- Carries two folding propeller blades on a drone motor and passes drive and lift.
- Below: a flat motor bell with four M3 threads on a 28 mm circle, and a centring head 17.96 mm across standing 2 mm proud.
- Each blade hinges on a hard steel sleeve 31 mm from the axis: 8.03 mm across where this part grips it, with a head 12 mm across and 1.8 mm high underneath.
- Blade root: 7 mm thick, 14 mm radius round the hinge. With two 1.6 mm washers and a spring washer it needs a 10.9 mm gap.
- A separate plate lies over the blades, held by the same four screws, and takes half their pull.
- Pull per blade: 2 kN at 4,300 rpm. Blades must fold 90 degrees either way; some rotors turn left, some right.
- 800 a year, outdoors in spray.

I make it one bar, 92 x 30 mm with round ends, milled from 6061. It is symmetrical, so one part serves both directions of rotation.

A middle block 32 mm long stands 16.9 mm high and sets the 10.9 mm blade gap, so the screws clamp solid metal and never the blades. Its faces are 15 mm from each hinge, 1 mm clear of the blade root. The blades swing about 94 degrees before their necks touch it.

The ends are 6 mm thick. The sleeves press into 8 mm holes, and 12.5 mm recesses 2 mm deep sink their heads 0.2 mm inside the hub's underside. Half a blade's pull, 1 kN, on the 123 mm² beside the hole is only 8 MPa.

An 18 mm recess, 2.5 mm deep, fits the centring head with 0.5 mm over it. A 16 mm bore through the block takes out weight.

CAD program (build123d, mm):

```python
"""Propeller hub."""

import math
from build123d import *

CLEARANCE = {3: 3.4, 4: 4.5, 5: 5.5}
SHAFT_HEAD = (18, 2)
PROP_PCD = 28
HINGE_X = 31
HUB_WIDTH = 30
HUB_BAR = 6
HUB_BLOCK = 32
HUB_BORE = 16
BLADE_ROOT = 7
BLADE_SLEEVE_D = 8
SLEEVE_SEAT = (12.5, 2)
THRUST_WASHER = (16, 8.4, 1.6)
WAVE_GAP = 0.7
HUB_GAP = BLADE_ROOT + 2 * THRUST_WASHER[2] + WAVE_GAP
LOW = (Align.CENTER, Align.CENTER, Align.MIN)


def sind(angle):
    return math.sin(math.radians(angle))


def cosd(angle):
    return math.cos(math.radians(angle))


def disc(d, plane, at=((0, 0),), bore=0):
    """Circles or rings on a plane."""
    with BuildSketch(plane) as sketch:
        with Locations(*at):
            Circle(d / 2)
            if bore:
                Circle(bore / 2, mode=Mode.SUBTRACT)
    return sketch.sketch


def on_circle(pcd, count, start=45):
    return [(pcd / 2 * cosd(start + 360 * k / count), pcd / 2 * sind(start + 360 * k / count)) for k in range(count)]


def hub_bar():
    with BuildSketch() as sketch:
        SlotCenterToCenter(2 * HINGE_X, HUB_WIDTH)
        with Locations(*on_circle(PROP_PCD, 4)):
            Circle(CLEARANCE[3] / 2, mode=Mode.SUBTRACT)
    return sketch.sketch


with BuildPart() as hub:
    extrude(hub_bar(), HUB_BAR + HUB_GAP)
    with Locations((-HINGE_X, 0, HUB_BAR), (HINGE_X, 0, HUB_BAR)):
        Box(2 * HINGE_X - HUB_BLOCK, HUB_WIDTH, HUB_GAP, align=LOW, mode=Mode.SUBTRACT)
        Hole(BLADE_SLEEVE_D / 2)
    extrude(disc(SLEEVE_SEAT[0], Plane.XY, [(-HINGE_X, 0), (HINGE_X, 0)]), SLEEVE_SEAT[1], mode=Mode.SUBTRACT)
    Cylinder(SHAFT_HEAD[0] / 2, SHAFT_HEAD[1] + 0.5, align=LOW, mode=Mode.SUBTRACT)
    Hole(HUB_BORE / 2)

result = hub.part
```
